- The axle of a robot arm's elbow: the forearm and two side plates turn about it inside the upper arm's fork.
- Datum: middle of the arm, along the axis.
- The forearm's two ball bearings, bore 8 mm, are centred at ±7.5. Bushes and spacers, bore 8.02 mm, fill the rest out to the fork's outer faces at ±21.
- A flat-headed M4 screw enters each end; its thread reaches 8 mm below the head. The two heads must squeeze the whole row of rings and spacers between ±21.
- Pushed in from one side, through parts already in place.
- Load: up to 500 N across the axis from the forearm, carried by the fork about ±18 from the middle.
- Dry room air, no paint or grease on show. Quantity: 1,500 a year.

The screws have to clamp the rings, not the axle, so it must be shorter than the 42 mm row. I make it 41.6 mm, which leaves 0.2 mm under each head.

The diameter is 7.99 mm, a sliding fit in the 8 mm bearings. Each bearing brings 250 N at 10.5 mm from the fork's support: 2.6 N m, or 52 MPa in an 8 mm bar. Stainless 303 yields at about 240 MPa, cuts freely and needs no coating that would spoil the fit.

It is turned from bar in one piece. Each end has an M4 thread 10 mm deep, so the screw never bottoms before it clamps, and a 0.5 mm chamfer that finds its way through the bearings and bushes.

CAD program (FreeCAD, mm):

```python
"""Elbow shaft."""

import FreeCAD as App
import Part
from FreeCAD import Vector

PITCH = {2: 0.4, 2.5: 0.45, 3: 0.5, 4: 0.7, 5: 0.8, 8: 0.75, 10: 1, 12: 0.75, 35: 1.5}
ELBOW_BEARING = (8, 14, 4)
END_PLAY = 0.2
UPPER_W = 21


def turned(points):
    """A turned piece from its half section (radius, height)."""
    wire = Part.makePolygon([Vector(r, 0, z) for r, z in points + points[:1]])
    return Part.Face(wire).revolve(Vector(0, 0, 0), Vector(0, 0, 1), 360)


def tapped(d, depth):
    """A blind thread over its drilled core."""
    core, floor = (d - PITCH[d]) / 2, depth + 2 * PITCH[d]
    return turned([(0, 0), (d / 2, 0), (d / 2, -depth), (core, -depth), (core, -floor), (0, -floor - 0.6 * core)])


end = UPPER_W - END_PLAY
radius = ELBOW_BEARING[0] / 2 - 0.005
chamfer = 0.5
shaft = turned([
    (0, -end),
    (0, end),
    (radius - chamfer, end),
    (radius, end - chamfer),
    (radius, -end + chamfer),
    (radius - chamfer, -end),
])

hole = tapped(4, 10).translated(Vector(0, 0, end))
shaft = shaft.cut(hole)
shaft = shaft.cut(hole.rotated(Vector(0, 0, 0), Vector(1, 0, 0), 180))

result = shaft
Part.show(result)
```
